The tail of a small drill motor sticks out of the back of the sampling tool. It needs shutting in against dust, with a way out for its cable.

Take the tool plate's back face as zero and measure away from the drill, along the motor's axis. The plate has an 18.0 mm seat, 2.4 mm deep, around the 16 mm motor bore. The motor's body, 12 mm across, ends at 9.5 mm and its soldering lugs at 12.5. As the tool rolls, the arm's wrist barrel passes across at 15.5 mm. The tool's neck stands 15.5 mm to one side of the axis.

The cable is 3 mm thick with a 4.5 mm round plug, and leaves square to the direction of the neck. There is no load but knocks. It must be removable to change the motor. Two a year.

There are only 3 mm between the lugs and the passing wrist barrel, so floor and clearances must share that. I turn a cup from 7075 with a 1 mm floor. Its inside ends at 12.9 mm, 0.4 beyond the lugs, and its outside at 13.9, which leaves 1.6 mm to the barrel.

The cup is 20 mm across with a 16 mm bore, the same as the motor's, and stays 5.5 mm clear of the neck. The 2 mm wall gives the rim a shoulder that rests on the plate.

Screws would need ears, so it is pressed in. A 2 mm spigot of 18.05 mm enters the 18.0 mm seat, enough to hold against knocks. A smooth cup couldn't readily be taken off to reach the motor, though: the fit grips with some 250 N or more, and the cup would lie flush on the plate, where no blade gets under it. So the rim has a groove turned round its outer edge, against the plate, 0.6 mm high and 0.6 mm deep. A blade levers the cover out there, and nearly 0.4 mm of the shoulder still rests on the plate.

The cable leaves by a 5 mm side hole centred 10.3 mm from the plate. The 4.5 mm plug passes it, and the hole's edge stays just short of the inner floor. Round the 3 mm cable that leaves a gap of 1 mm, which would let dust in, so a slit rubber sleeve, 5 mm outside, 3 mm inside and 3.5 mm long, goes round the cable and is bedded in the hole with sealant.

The model, in FreeCAD:

```python
"""Cutter cover. Pressed into the tool body, it shuts the motor in.

The motor's axis is the z axis, and +z points toward the drill. The plate's back face, the brief's zero, lies at z = 37.5; the neck is on the -x side.
"""

import FreeCAD as App
import Part
from FreeCAD import Vector

PLUG_TIGHT = 0.05
LEAD = 0.4  # lead-in chamfers
LID_SPIGOT = 2
LID_GROOVE = 0.6  # height and depth of the groove under the rim, where a blade levers the cover out
LEAD_HOLE = 5
TOOL_Z = 23.6
TOOL_PLATE_Z = 37.5
COVER_D = 20
CUTTER_BORE = 16
CUTTER_SEAT_D = 18
COVER_T = 1
COVER_LEAD_Z = 27.2


def half_section(*corners):
    """A turned piece's section from (diameter, z) corners; a third number chamfers that corner."""
    points, spots = [], [Vector(c[0] / 2, 0, c[1]) for c in corners]
    for k, (corner, spot) in enumerate(zip(corners, spots)):
        if len(corner) > 2:
            for other in (spots[k - 1], spots[(k + 1) % len(spots)]):
                points.append(spot + (other - spot).normalize() * corner[2])
        else:
            points.append(spot)
    return Part.Face(Part.makePolygon(points + [points[0]]))


spigot, end, inside = CUTTER_SEAT_D + PLUG_TIGHT, TOOL_PLATE_Z + LID_SPIGOT, TOOL_Z + COVER_T
groove, step = COVER_D - 2 * LID_GROOVE, TOOL_PLATE_Z - LID_GROOVE
section = half_section((0, TOOL_Z), (COVER_D, TOOL_Z, LEAD), (COVER_D, step), (groove, step), (groove, TOOL_PLATE_Z), (spigot, TOOL_PLATE_Z), (spigot, end, LEAD), (CUTTER_BORE, end), (CUTTER_BORE, inside), (0, inside))
cover = section.revolve(Vector(0, 0, 0), Vector(0, 0, 1), 360)
cover = cover.cut(Part.makeCylinder(LEAD_HOLE / 2, COVER_D, Vector(0, 0, COVER_LEAD_Z), Vector(0, 1, 0)))

result = cover
Part.show(result)
```
